The steerable nose leg of a small UAV is a hard-anodised tube of 15.95 mm that turns ±30° in two aluminium blocks, 12 mm thick with 19 mm reamed bores. Each block needs a bearing, 120 a year in all, that runs without grease in dust and rain. In a hard landing the lower one takes 1.1 kN from the side, while a 20 mm collar on the tube pushes 320 N against it along the axis; 2 mm are free between collar and block.

Grease would collect grit, so the bearing is acetal, which runs dry on an anodised tube and doesn't rust. It is turned and bored in one chucking, which keeps bore, seat and flange true to each other.

The seat is 19.08 mm, a press fit of 0.08 in the block. Pressing closes the bore, so it is turned to 16.2 mm; the tube then still turns freely. The body fills the block's 12 mm, and the side load comes to 1,100 / (16 x 12) = 5.7 MPa, modest for acetal.

A flange of 22 x 2 mm fills the free space, so that the collar never rubs on the block. The 320 N spread over the ring between 16.2 and 20 mm, about 108 mm², which is 3 MPa. The flange also stops the bush from being pushed through. A chamfer at the far end leads it into the bore.

The model, in CadQuery:

```python
"""Leg bush. ."""

import cadquery as cq

BLOCK_T = 12
BUSH = (19, 22, 2)
BUSH_BORE = 16.2


def bush_profile():
    seat, flange, thick = BUSH
    r = (seat + 0.08) / 2
    return [(BUSH_BORE / 2, -BLOCK_T), (r - 0.4, -BLOCK_T), (r, 0.8 - BLOCK_T), (r, 0), (flange / 2, 0), (flange / 2, thick), (BUSH_BORE / 2, thick)]


result = cq.Workplane("XZ").polyline(bush_profile()).close().revolve(360, (0, 0), (0, 1))
```
